An endless GT2 belt, 6 mm wide with 2 mm pitch, draws a pipetting head along its arm. Design the jaw that ties the head to the upper run.

The datum is the belt's middle on its pitch line. The belt's back is 0.38 mm above it; the teeth point down, from 0.25 to 1 mm below. On one side, 10.6 mm away, is the head's vertical plate, with 3.4 mm holes 15 mm apart and 5 mm below the datum. On the other side the arm's face is 5.4 mm away. The lower run's teeth reach up to 11.7 mm below the datum.

A clamp plate, 22 x 14.4 x 2 mm, presses on the belt from above. Its two 3.4 mm holes are 6.4 mm apart, 7.2 mm from the belt's middle toward the head.

The head, with the jaw on it, is brought to the arm sideways when the belt is already in place. The belt pulls with up to 41 N both ways. 300 are needed yearly.

The belt is endless and already mounted, so the jaw has to take it from the side. Its belt seat is open toward the arm, and the tooth grooves run out through that side. The belt slides in as the head is brought up, and the clamp then closes it from above.

Eleven grooves at 2 mm pitch share the pull, 41 / 11 = 3.7 N each. They set the jaw's length of 22 mm. Each is 1.2 mm wide and 0.75 mm deep. The jaw's top lies 0.18 mm below the belt's back, so the clamp squeezes the belt before it meets the jaw.

The pull acts 10.6 mm from the head's plate. Two M3 screws 15 mm apart take this as 41 x 10.6 / 15 = 29 N. Their threads need height below the belt, so the jaw goes down 9 mm, still 2.7 mm clear of the lower run. Toward the arm 1.4 mm stays free.

The fine grooves call for milling. I use aluminium 6061-T6, anodised black.

The part in FreeCAD (millimetres):

```python
"""Y belt jaw."""

import FreeCAD as App
import Part
from FreeCAD import Vector

FRONT = Vector(0, -1, 0)
BOTH = (-1, 1)
BELT_W = 6
BELT_PITCH = 2
BELT_LAND = 0.25
BELT_TOOTH = 0.75
Y_BELT_X = -5.4
JAW_HALF = 11
JAW_H = 9
JAW_TOP = 0.2
JAW_SCREW_Z = -5
CAP_SCREW_Y = 7.2
JAW_TEETH = 11
ARM_X = -100.5
TIP_X = -170
PLATE_X = (47.5, 53.5)
Y_RUN_X = ARM_X + Y_BELT_X - TIP_X
PITCH = {2.5: 0.45, 3: 0.5, 4: 0.7, 5: 0.8}


def around(half, middle=0):
    return middle - half, middle + half


def block(x, y, z):
    size = [max(span) - min(span) for span in (x, y, z)]
    return Part.makeBox(*size, Vector(min(x), min(y), min(z)))


def thread_hole(d, depth, at, way):
    """A tapped hole that opens towards way."""
    thread = Part.makeCylinder(d / 2, depth, at, -way)
    drill = Part.makeCylinder((d - PITCH[d]) / 2, depth + 2 * PITCH[d], at, -way)
    return thread.fuse(drill)


def slot(x, y, z, length, width, depth):
    """A round-ended slot along y, centred on x and y, cut down from z."""
    r = width / 2
    y0, y1 = around(length / 2 - r, y)
    a, b = Vector(x - r, y0, z), Vector(x + r, y0, z)
    c, d = Vector(x + r, y1, z), Vector(x - r, y1, z)
    outline = Part.Wire([
        Part.Arc(a, Vector(x, y0 - r, z), b).toShape(),
        Part.LineSegment(b, c).toShape(),
        Part.Arc(c, Vector(x, y1 + r, z), d).toShape(),
        Part.LineSegment(d, a).toShape(),
    ])
    return Part.Face(outline).extrude(Vector(0, 0, -depth))


reach = Y_RUN_X - PLATE_X[1]

jaw = block(around(JAW_HALF), (-reach, 4), (-JAW_H, JAW_TOP))
jaw = jaw.cut(block(around(JAW_HALF), (-BELT_W / 2 - 0.3, 4), (-BELT_LAND, JAW_TOP)))

# for the belt's teeth
for i in range(JAW_TEETH):
    x = (i - (JAW_TEETH - 1) / 2) * BELT_PITCH
    jaw = jaw.cut(slot(x, 1, JAW_TOP, BELT_W + 4, 1.2, JAW_TOP + BELT_LAND + BELT_TOOTH))

for s in BOTH:
    jaw = jaw.cut(thread_hole(3, 7, Vector(s * 7.5, -reach, JAW_SCREW_Z), FRONT))
    jaw = jaw.cut(Part.makeCylinder(1.5, JAW_H + JAW_TOP, Vector(s * 3.2, -CAP_SCREW_Y, -JAW_H)))

result = jaw.removeSplitter()
Part.show(result)
```
